Please design the wheel of a compound gear in a servo's reduction train. It sits on the end of a steel pinion and passes 0.93 N·m to it at stall.

Datum: the wheel's axis and the face where the pinion enters, z away from the pinion, mm. The pinion ends in a stub 2.5 long with its own 12 teeth, module 0.4, 20°, shifted +0.4. The stub's tips are ground to 5.21, its roots are 4.12 with fillets, and it has a lead-in.

The wheel is driven at 9.15 centres by a pinion of 12 teeth, module 0.3, 20°, shifted +0.4, toothed from z −0.5 to 2.5. On the opposite side a 6.6 shaft stands 11.0 from the axis. Another gear's face lies at z −0.4 and a thrust face at z 2.6. Centres may come out 0.09 too close; both gears have 0.03 of play in diameter on their pins. It runs in grease; 30,000 a year.

Centres of 9.15 mm at module 0.3 make 61 teeth in all, so this wheel has 49. Shifted inward by 0.4 module it is 15.06 mm over the tips and passes the neighbouring shaft with 0.17 mm to spare.

The tooth force is 0.93 N·m / 7.35 mm = 127 N. On a 2.5 mm face that gives roughly 500 MPa at the root, so I use case-hardening steel, hobbed and then hardened. The teeth are thinned by 0.05 mm so that, with the play on the pins, the mesh still runs when the centres are close.

A plain press fit would have to carry the torque by friction. Instead the hole is broached to the stub's tooth form and the flanks drive. Its outer diameter is 5.2 mm, 0.01 mm tight on the ground tips, while the flanks have 0.02 mm of play. Broaching starts from a 4.5 mm pilot hole, so the inner teeth end clear of the stub's root fillets. A countersink guides the stub in.

The model, in FreeCAD:

```python
"""Third wheel. Here z = 0 is the face away from the pinion, which enters at z = 2.5; the brief's z is 2.5 minus this one."""

import math
import FreeCAD as App
import Part
from FreeCAD import Vector

STAGE_3 = (0.3, 12, 49, 2.5)
STAGE_4 = (0.4, 12, 43, 4.5)
PRESSURE_ANGLE, SHIFT = 20, 0.4  # pinions are shifted out and wheels in
BACKLASH = 0.05
STUB_3 = (5.2, 4.5, STAGE_3[3])
STUB_FLANK_PLAY = 0.02
EDGE = 0.1


def polar(r, angle):
    return Vector(r * math.cos(angle), r * math.sin(angle), 0)


def spline(points):
    curve = Part.BSplineCurve()
    curve.interpolate(points)
    return curve.toShape()


def half_tooth(r, module, teeth, shift, thinned):
    """Half the angle that an involute tooth spans at radius r."""
    alpha = math.radians(PRESSURE_ANGLE)
    here = math.acos(min(1.0, module * teeth / 2 * math.cos(alpha) / r))
    width = module * (math.pi / 2 + 2 * shift * math.tan(alpha)) - thinned
    return width / (module * teeth) + math.tan(alpha) - alpha - math.tan(here) + here


def toothed(module, teeth, shift, thinned, tip_d=None, root_d=None):
    """An involute outline with one tooth on +x and rounded roots; tip_d and root_d cut it short."""
    pitch = module * teeth / 2
    tip = tip_d / 2 if tip_d else pitch + module * (1 + shift)
    root = root_d / 2 if root_d else pitch - module * (1.25 - shift)
    foot = root if root_d else root + 0.2 * module
    radii = [foot + (tip - foot) * k / 5 for k in range(6)]
    spans = [half_tooth(r, module, teeth, shift, thinned) for r in radii]
    step, edges = 2 * math.pi / teeth, []
    for k in range(teeth):
        rise = [polar(r, k * step - s) for r, s in zip(radii, spans)]
        fall = [polar(r, k * step + s) for r, s in zip(radii, spans)][::-1]
        edges += [spline(rise), Part.Arc(rise[-1], polar(tip, k * step), fall[0]).toShape(), spline(fall),
                  Part.Arc(fall[-1], polar(root, (k + 0.5) * step), polar(foot, (k + 1) * step - spans[0])).toShape()]
    return Part.Face(Part.Wire(edges))


def socket_outline(stage, stub):
    """The broached hole that takes a pinion's stub."""
    return toothed(stage[0], stage[1], SHIFT, -STUB_FLANK_PLAY, stub[0], stub[1])


def socket_mouth(stub, z):
    """The countersink that leads a stub into a wheel's face at z."""
    mouth_d = stub[0] + EDGE
    return Part.makeCone(0, mouth_d / 2, mouth_d / 2, Vector(0, 0, z - mouth_d / 2))


def wheel_outline(stage, thinned=BACKLASH):
    return toothed(stage[0], stage[2], -SHIFT, thinned)


stage = STAGE_3
mate = STAGE_4
stub = STUB_3

wheel = wheel_outline(stage).extrude(Vector(0, 0, stage[3]))
wheel = wheel.cut(socket_outline(mate, stub).extrude(Vector(0, 0, stage[3])))
wheel = wheel.cut(socket_mouth(stub, stage[3]))

result = wheel
Part.show(result)
```
